- Closes the back of a small ABS water tank for good, holds the tank against its seal, and carries a circuit board on the dry side.
- Datum: the tank's outlet axis on the rim plane; x across, y up.
- Tank rim: 24 mm wide, from y = -13 to y = 54, corner radius 5 mm, wall 1.6 mm. The joint must be watertight.
- Two posts end level with the rim at (16, -9) and (-16, 9). Each takes a 2.2 mm tapping screw. Together the screws pull the tank forward with 21 N.
- The board is 24 × 40 mm and 1.2 mm thick. It has screw holes at (0, 6) and (0, 38) for 2.2 × 6.5 mm tapping screws. Leads loop up to 4 mm below it.
- No screw may open a path for water.
- Yearly need: 100,000.

One flat ABS moulding does all three jobs, and ABS welds to the tank.

- **Weld:** the 1.6 mm plate covers the rim. A tongue 1 mm wide and 1.5 mm high fits inside the tank's wall with 0.1 mm play, and locates the lid for welding.
- **Clamping:** two ears reach out to the posts, with 2.4 mm holes. Each screw carries 10.5 N, 4 mm outside the tank's wall. Over a width of at least 6 mm the bending stress is 10.5 × 4 / (6 × 1.6² / 6) = 16 MPa at most, which ABS carries. The ears lie diagonally opposite, so the pull is centred on the outlet.
- **Board:** two 4.4 mm bosses hold it 5.5 mm off the plate, clear of the lead loops. Their screw holes are blind and stop 0.9 mm short of the wet face.

The mould parts through the plate, and everything draws square to it.

CAD program (FreeCAD, mm):

```python
"""Tank lid. The outlet's axis is z, which points forward into the tank; the rim plane lies at z = -21.2."""

import math
import FreeCAD as App
import Part
from FreeCAD import Vector

THIN = 1.6
DRAFT = 0.7  # degrees
SLOPE = math.tan(math.radians(DRAFT))
SMALL_PILOT, SMALL_CLEAR, SMALL_BOSS = 1.8, 2.4, 4.4  # for 2.2 tapping screws


def polar(start, length, angle):
    return Vector(start[0] + length * math.cos(math.radians(angle)), start[1] + length * math.sin(math.radians(angle)), 0)


def bearing(a, b):
    return math.degrees(math.atan2(b[1] - a[1], b[0] - a[0]))


SEAL_T = 3.6
TANK_W, TANK_LOW, TANK_HIGH, TANK_DEEP = 24, -13, 54, 16
TANK_SCREWS, MIST_SCREWS = [(16, -9), (-16, 9)], [(0, 6), (0, 38)]
MIST_STAND = 5.5
TANK_Z = -THIN - SEAL_T


def peg(at, d, z0, z1, slope=SLOPE):
    """A round of diameter d at z0, widening toward z1 by slope."""
    return Part.makeCone(d / 2, d / 2 + slope * (z1 - z0), z1 - z0, Vector(*at, z0))


def tapered(at, d, mouth, end):
    """A hole that narrows from its mouth, for draft."""
    return peg(at, d, mouth, end, -SLOPE)


def belt(circles, z):
    """The outline that a belt takes round the circles (centre, radius)."""
    reach = lambda c, angle: c[1] + c[0][0] * math.cos(angle) + c[0][1] * math.sin(angle)
    order = [max(circles, key=lambda c: reach(c, math.radians(k))) for k in range(360)]
    order = [c for k, c in enumerate(order) if c != order[k - 1]]
    turns = [bearing(a[0], b[0]) - math.degrees(math.acos((a[1] - b[1]) / math.dist(a[0], b[0]))) for a, b in zip(order, order[1:] + order[:1])]
    edges = []
    for k, (at, r) in enumerate(order):
        start, sweep, (after, r_after) = turns[k - 1], (turns[k] - turns[k - 1]) % 360, order[(k + 1) % len(order)]
        edges.append(Part.Arc(*(polar(at, r, start + sweep * share) for share in (0, 0.5, 1))).toShape())
        edges.append(Part.LineSegment(polar(at, r, turns[k]), polar(after, r_after, turns[k])).toShape())
    return Part.Face(Part.Wire(edges)).translated(Vector(0, 0, z))


def tank_face(z, by):
    x = TANK_W / 2 - 5
    corners = [(x, TANK_LOW + 5), (x, TANK_HIGH - 5), (-x, TANK_HIGH - 5), (-x, TANK_LOW + 5)]
    return belt([(at, 5 + by) for at in corners], z)


rim = TANK_Z - TANK_DEEP
down, up = Vector(0, 0, -THIN), Vector(0, 0, 1.5)

plate = tank_face(rim, 0).extrude(down)
ears = belt([((0, 0), 9), *((at, 3) for at in TANK_SCREWS)], rim).extrude(down)
part = plate.fuse(ears).removeSplitter()
for at in TANK_SCREWS:
    part = part.cut(Part.makeCylinder(SMALL_CLEAR / 2, THIN + 2, Vector(*at, rim - THIN - 1)))

tongue = tank_face(rim, -THIN - 0.1).extrude(up).cut(tank_face(rim, -THIN - 1.1).extrude(up))  # the tongue of the weld
bosses = [peg(at, SMALL_BOSS, rim - THIN - MIST_STAND, rim - 0.5) for at in MIST_SCREWS]
part = part.multiFuse([tongue, *bosses]).removeSplitter()
for at in MIST_SCREWS:
    part = part.cut(tapered(at, SMALL_PILOT, rim - THIN - MIST_STAND - 0.5, rim - 0.9))

result = part
Part.show(result)
```
